Three of these hold the end plate of a spring-applied brake at its distance from the magnet body, on a 109 mm circle. An M3 screw runs through each. Between the two faces lie a steel armature 2.8 thick and a lined disc 3.0 thick, and the armature needs 0.2 mm of travel, set exactly in every brake although those thicknesses vary. The armature slides along the pillars in slots 6.5 wide. The disc is 102 across, turns at 2,000 r/min and must not touch them when it runs true. The springs push with 294 N in all, and braking torque is 10.8 N m. It is dry inside. That makes 1,200 a year.

The travel is what this piece is for. The length is 2.8 + 3.0 + 0.2 = 6.0 nominal, and the three for one brake are ground together to suit the armature and disc in hand. So the gap doesn't depend on the sum of everyone's tolerances.

An outside of 6 mm gives the armature 0.25 a side in its slots and clears the disc by 0.5. The 3.4 bore passes the M3 screw and leaves a wall of 1.3.

Loads are small. The springs pull 98 N on each screw, and the braking torque, half through the armature and half through the end plate, puts 10.8 / (3 × 0.0545) = 66 N sideways on each pillar.

I turn it from 303 stainless bar, 6.2 long: the program's 6.0 is the finished length, and grinding can only shorten it. It cuts easily, needs no coating where the armature slides, and is hardly magnetic, so little flux leaks along it to the end plate. The outer edges have 0.3 chamfers.

CAD program (OpenSCAD, mm):

```openscad
// Brake pillar.

$fn = 96;

SEAM = 0.3;
CLEAR_3 = 3.4;
Z_BRAKE = 110;
PLATE_T = 2.8;
DISC_CORE = 1.5;
LINING_T = 0.75;
DISC_T = DISC_CORE + 2 * LINING_T;
BRAKE_GAP = 0.2;  // set by grinding the three pillars together, to the disc and armature in hand
Z_ARMATURE = Z_BRAKE - BRAKE_GAP - PLATE_T;
Z_DISC = Z_ARMATURE - DISC_T;
PILLAR_D = 6;

// The section that a turned piece is revolved from.
module half_section(outside, inside, height, edge = SEAM) {
    polygon([
        [inside / 2, 0],
        [outside / 2 - edge, 0],
        [outside / 2, edge],
        [outside / 2, height - edge],
        [outside / 2 - edge, height],
        [inside / 2, height]
    ]);
}

module pillar() {
    rotate_extrude()
        half_section(PILLAR_D, CLEAR_3, Z_BRAKE - Z_DISC);
}

pillar();
```
